- Equipment deck of a welding cart, 150 a year.
- It closes the 740 x 1,200 mm opening between the bottom rails, level with their tops. The rails' outer corners have a 2.5 mm radius.
- Datum: centre of the opening, x across, y to the rear.
- Four cross rails, 30 mm wide, run under it at y = −420, −40, 300 and 520. Their height can be set to suit.
- Standing loads: power source 33 kg, feet at x −295 and −65, y −445 and 70; cooler 15 kg, feet at x 26 and 266, y −435 and 20.
- Screwed from below with M6: controller, 11 kg, at x 0 and 210, y 160 and 270; spool stand, 6.5 kg, at (−105, 480) and (−15, 480).
- The cart is rolled over door sills, among weld spatter.
- Four steel cups, 52 mm across and 5 mm high, are welded on the deck and take two feet each of source and cooler: at (−65, −445) and (−295, 70), and at (26, −435) and (266, 20).

Four cross rails already carry the deck, so the longest clear span between them is 350 mm and thin sheet will do. I choose 1.5 mm DC01. It weighs 0.74 × 1.2 × 1.5 × 7.85 = 10.5 kg; 3 mm would double that on a cart pushed by hand.

The sheet is 740.3 x 1,200.3 mm, 0.15 mm over the opening on every side. Its edges lie in the round corners of the rails, where the weld can run, and its top stays level with theirs. The cross rails sit 1.5 mm lower to support it.

Laser cutting makes the outline and all six 6.6 mm holes in one operation: four for the controller and two for the spool stand. The source and cooler need no holes, as the cups welded on the deck keep them from sliding. The sheet stays flat, is stitched to the rails and is powder coated.

CAD program (FreeCAD, mm):

```python
"""Floor."""

import FreeCAD as App
import Part
from FreeCAD import Vector

TABLE_W = 800
TABLE_L = 1260
TUBE = 30
FLOOR_T = 1.5
FLOOR_LAP = 0.15  # the floor's edges lie in the round corners of the bottom rails, and are welded there
INNER_W, INNER_L = TABLE_W - 2 * TUBE, TABLE_L - 2 * TUBE
CORNERS = [(-1, -1), (1, -1), (1, 1), (-1, 1)]
CONTROLLER_AT = (105, 235)
CONTROLLER_FEET = [(sx * 105, sy * 55 - 20) for sx, sy in CORNERS]
SPOOL_AT = (-60, 500)
STAND_FEET = [(-45, -20), (45, -20)]
CLEARANCE = {2.5: 2.9, 3: 3.4, 4: 4.5, 5: 5.5, 6: 6.6, 8: 9}
FLOOR_HOLES = [(at[0] + x, at[1] + y) for at, feet in ((CONTROLLER_AT, CONTROLLER_FEET), (SPOOL_AT, STAND_FEET)) for x, y in feet]

width, length = INNER_W + 2 * FLOOR_LAP, INNER_L + 2 * FLOOR_LAP
floor = Part.makeBox(width, length, FLOOR_T, Vector(-width / 2, -length / 2, 0))
floor = floor.makeFillet(2, [e for e in floor.Edges if abs(e.CenterOfMass.z - FLOOR_T / 2) < 0.01])
holes = [Part.makeCylinder(CLEARANCE[6] / 2, FLOOR_T + 2, Vector(x, y, -1)) for x, y in FLOOR_HOLES]
floor = floor.cut(holes)

result = floor
Part.show(result)
```
